The solder pot of a wave soldering machine is drained hot into ingot moulds, through a horizontal valve body in its wall. This part is the moving half of that valve. It must stop the flow between one mould and the next.

- Distances run outward from the seat, a sharp edge round a 7 mm hole.
- Body, in 316L: bore 12.5 mm from 1 mm outward; a spout of 9 mm bore leaves downward at 72 mm; a run-out groove of 14 mm diameter from 80 to 83 mm, into which the spindle's thread can move as the cone is pressed home; thread M14 × 1.5 from 83 mm to the body's end at 101 mm.
- Solder must pass along the bore to the spout. Neither the bore nor the spout may throttle it more than the seat does.
- Fully open within three turns, and removable for cleaning.
- Worked from the front with a spanner; closing torque 6 N m. There is 190 mm free in front of the body.
- Tin-lead solder at 250 °C, 300 °C at most, up to 10 kPa at the seat.
- Quantity: 120 a year.

The valve needs a tight seat, a free way past the stem and a thread that still turns after heating.

The tip is a cone that grows from 5 to 9 mm over 4 mm of length, so it closes on the seat's edge along a line. Three turns draw it back 4.5 mm, clear of the hole. The stem is 9 mm thick: in the 12.5 mm bore it leaves π/4 × (12.5² − 9²) = 59 mm², more than the seat's 38 mm². A 12 mm stem would leave only 10 mm².

At 6 N m the thread presses with about 6 / (0.2 × 0.014) = 2100 N. On the 7 mm section at the seat that is 56 MPa.

It is turned from 17 mm hexagon bar in 316L, which suits tin-lead solder. The bar's own flats remain as the spanner head. The stem is 81 mm long and slender, so it is turned a length at a time, close to the collet. Stainless threads can seize on each other, so this one runs in nickel paste.

CAD program (build123d, mm):

```python
"""Drain spindle. Its cone shuts the seat, so the flow can be stopped between ingot moulds. It is turned with a spanner.

Drawn shut. z runs outward from the pot wall's outer face, and the seat's edge lies at z = 4: take 4 off z for the distance from the seat.
"""

import math
from build123d import *

DRAIN = (22, 105, 12.5)
DRAIN_SEAT = (7, 4)
DRAIN_SPINDLE = (14, 18, 17, 1.5)
DRAIN_STEM = 9
UP = (0, 0, 1)
RIGHT = (1, 0, 0)
REAR = (0, 1, 0)


def polar(radius, angle, centre=(0, 0)):
    return centre[0] + radius * math.cos(math.radians(angle)), centre[1] + radius * math.sin(math.radians(angle))


def outline(*points):
    """A face through corners (a, b) or (a, b, radius)."""
    spots, ends, edges = [Vector(p[0], p[1]) for p in points], [], []
    for k, (p, spot) in enumerate(zip(points, spots)):
        back, on = (spots[k - 1] - spot).normalized(), (spots[(k + 1) % len(spots)] - spot).normalized()
        radius, half = p[2] if len(p) > 2 else 0, math.radians(back.get_angle(on)) / 2
        ends.append((spot + back * radius / math.tan(half), spot + on * radius / math.tan(half)))
        if radius:
            edges.append(Edge.make_three_point_arc(ends[k][0], spot + (back + on).normalized() * (radius / math.sin(half) - radius), ends[k][1]))
    edges += [Edge.make_line(a[1], b[0]) for a, b in zip(ends, ends[1:] + ends[:1]) if (a[1] - b[0]).length > 1e-6]
    return Face(Wire.combine(edges)[0])


def hexagon(across_flats):
    return outline(*[polar(across_flats / math.sqrt(3), 60 * k) for k in range(6)])


def prism(face, axis, start, end, mode=Mode.ADD):
    """Extrudes a face along an axis. The face is drawn in (y, z) for "x", (x, z) for "y" and (x, y) for "z"."""
    plane, way = {"x": (Plane.YZ, RIGHT), "y": (Plane.XZ, REAR), "z": (Plane.XY, UP)}[axis]
    extrude(face.moved(Location(Vector(way) * start) * plane.location), amount=end - start, dir=way, mode=mode)


def turned(*points, mode=Mode.ADD):
    """Revolves corners (diameter, z) or (diameter, z, radius) about z."""
    revolve(outline(*[(p[0] / 2, *p[1:]) for p in points]).moved(Plane.XZ.location), Axis.Z, mode=mode)


def hexagon_bar(across_flats, start, end, mode=Mode.ADD):
    """Along z, with a flat toward +x."""
    prism(hexagon(across_flats).rotate(Axis.Z, 30), "z", start, end, mode)


SPINDLE_THREAD = (DRAIN[1] - DRAIN_SPINDLE[1], DRAIN[1] + 3)

(d, _, across, pitch), (seat, seat_z), (start, end) = DRAIN_SPINDLE, DRAIN_SEAT, SPINDLE_THREAD
cone, head = DRAIN_STEM - seat, end + 2 * pitch
with BuildPart() as spindle:
    hexagon_bar(across, seat_z - cone, head + 12)
    turned((0, seat_z - cone), (seat - cone, seat_z - cone), (DRAIN_STEM, seat_z + cone), (DRAIN_STEM, start), (d - 2, start), (d, start + 1), (d, end - 1), (d - 2, end), (d - 2, head),
           (across - 1, head), (across + 3, head + 2), (across + 3, head + 10), (across - 1, head + 12), (0, head + 12), mode=Mode.INTERSECT)

result = spindle.part
```
